- Lid of the cable box that rides up and down at the foot of a robot arm.
- Datum: arm's axis x = y = 0, floor z = 0, lift fully down.
- It closes a tray with its floor at z = 1058 and 22 mm side lips, whose outer faces are at y = -68.5 and 123.5. M4 nuts in the lips sit at x = -205 and -115, z = 1067. The tray's own rear wall stands at x = -88.
- On the front, at x = -230, a plate is held by four M4 screws, ±86.5 mm across and ±14 mm up from the middle of the face (y = 27.5, z = 1083). A socket with a 46 x 26 mm body, centred at y = 0, needs a way in for its cables.
- Room: a fixed floor at z = 1026 must stay 25 mm away, also when the lift sinks 3 mm further. The arm turns above z = 1130.
- Fitters remove it to reach the cables. 150 a year.

The tray already has a floor and a rear wall, so the lid needs only a top and three sides. It is one piece of 1.5 mm DC01, laser-cut, with three flanges bent down; at 142 x 196 x 50 mm it needs no welded corners.

The sides pass outside the tray's lips, and four M4 screws enter from the sides, where a key reaches them below the arm. Each side has 0.5 mm of play on its lip: the lid is 193 mm wide inside and the tray 192 mm outside. With 192 mm inside there would be no play, and paint and the scatter of the bends would make it bind. The screws draw the sides against the lips. The flanges end at z = 1058, level with the tray's floor. With the lift 3 mm lower they are still 29 mm above the fixed floor.

In the front flange, four 5.4 mm holes take clinch nuts for the plate. A 68 x 26 mm window behind the socket lets its cables in. The top at z = 1108 stays 22 mm below the turning arm.

CAD program (FreeCAD, mm):

```python
"""Box cover."""

import math

import FreeCAD as App
import Part
from FreeCAD import Vector

SHEET = 1.5
BEND_R = 1.5
HEAD = 176
BOX_X0, BOX_X1 = -230, -HEAD / 2
BOX_Y0, BOX_Y1 = -70, 125
BOX_Z0, BOX_Z1 = 1058, 1108
BOX_BOLT_X = (-205, -115)
BOX_PLATE_T, BOX_PLATE_EDGE = 3, 11  # the box's front plate, and how far its corner screws stand from the edges
LIP_PLAY = 0.5  # between each side of the cover and the tray's lip
SPARE_H, SPARE_FLANGE_W = 26, 68  # rectangular socket in that plate
CLEARANCE = {2: 2.4, 2.5: 2.9, 3: 3.4, 4: 4.5, 5: 5.5, 6: 6.6, 8: 9, 10: 11, 12: 13.5}
CLINCH_HOLE = 5.4
X, Y, Z = Vector(1, 0, 0), Vector(0, 1, 0), Vector(0, 0, 1)


def frame(origin, x, z):
    return App.Placement(origin, App.Rotation(x, z.cross(x), z, "ZXY"))


def pos(x, y, z=0):
    return App.Placement(Vector(x, y, z), App.Rotation())


def corners_of(x, y, z=0):
    return [pos(a * x, b * y, z) for a in (-1, 1) for b in (-1, 1)]


def on(at, places):
    return [at * place for place in places]


def strip(height, t=SHEET, r=BEND_R):
    """Section of a bent sheet: a short foot along x, the bend, and a leg up to the height."""
    bend = r + t

    def on_bend(radius):
        return Vector(radius * math.sin(math.pi / 4), bend - radius * math.cos(math.pi / 4), 0)

    return Part.Face(Part.Wire([
        Part.makeLine(Vector(-1, 0, 0), Vector(0, 0, 0)),
        Part.Arc(Vector(0, 0, 0), on_bend(bend), Vector(bend, bend, 0)).toShape(),
        Part.makeLine(Vector(bend, bend, 0), Vector(bend, height, 0)),
        Part.makeLine(Vector(bend, height, 0), Vector(r, height, 0)),
        Part.makeLine(Vector(r, height, 0), Vector(r, bend, 0)),
        Part.Arc(Vector(r, bend, 0), on_bend(r), Vector(0, t, 0)).toShape(),
        Part.makeLine(Vector(0, t, 0), Vector(-1, t, 0)),
        Part.makeLine(Vector(-1, t, 0), Vector(-1, 0, 0)),
    ]))


def flange(plane, start, end, height):
    """Bends a flange up along the edge of a flat that lies on the plane, left of the line from start to end."""
    a, b = plane.multVec(Vector(*start, 0)), plane.multVec(Vector(*end, 0))
    length = (b - a).Length
    along = (b - a).normalize()
    across = frame(b - along * 0.5, along.cross(plane.Rotation.multVec(Z)), -along)
    return strip(height).extrude(Z * (length - 1)).transformed(across.toMatrix())


def pins(places, d, length):
    """Cylinders that reach below the places."""
    pin = Part.makeCylinder(d / 2, length, Vector(0, 0, -length))
    return [pin.transformed(place.toMatrix()) for place in places]


COVER_BOLTS = [frame(Vector(x, y, BOX_Z0 + 9), X, way) for x in BOX_BOLT_X for y, way in ((BOX_Y0 - LIP_PLAY, -Y), (BOX_Y1 + LIP_PLAY, Y))]
BOX_FRONT = frame(Vector(BOX_X0, (BOX_Y0 + BOX_Y1) / 2, (BOX_Z0 + BOX_Z1) / 2), Y, -X)
BOX_PLATE_BOLTS = corners_of((BOX_Y1 - BOX_Y0) / 2 - BOX_PLATE_EDGE, (BOX_Z1 - BOX_Z0) / 2 - BOX_PLATE_EDGE)
BOX_SOCKET = pos(-(BOX_Y0 + BOX_Y1) / 2, 0, BOX_PLATE_T)

bend, top = BEND_R + SHEET, frame(Vector(0, 0, BOX_Z1), Y, -Z)
x0, y0, y1, height = BOX_X0 + bend, BOX_Y0 - LIP_PLAY + bend, BOX_Y1 + LIP_PLAY - bend, BOX_Z1 - BOX_Z0

cover = Part.makeBox(BOX_X1 - x0, y1 - y0, SHEET, Vector(x0, y0, BOX_Z1 - SHEET))
cover = cover.multiFuse([
    flange(top, (y0, BOX_X1), (y0, x0), height),
    flange(top, (y0, x0), (y1, x0), height),
    flange(top, (y1, x0), (y1, BOX_X1), height),
]).removeSplitter()

depth = BOX_PLATE_T + SHEET
socket = Part.makeBox(SPARE_FLANGE_W, SPARE_H, depth, Vector(-SPARE_FLANGE_W / 2, -SPARE_H / 2, -depth))
socket = socket.makeFillet(3, [e for e in socket.Edges if e.BoundBox.ZLength > depth / 2])
socket = socket.transformed((BOX_FRONT * BOX_SOCKET).toMatrix())

holes = pins(COVER_BOLTS, CLEARANCE[4], SHEET) + pins(on(BOX_FRONT, BOX_PLATE_BOLTS), CLINCH_HOLE, SHEET)
for tool in holes + [socket]:
    cover = cover.cut(tool)

result = cover.removeSplitter()
Part.show(result)
```
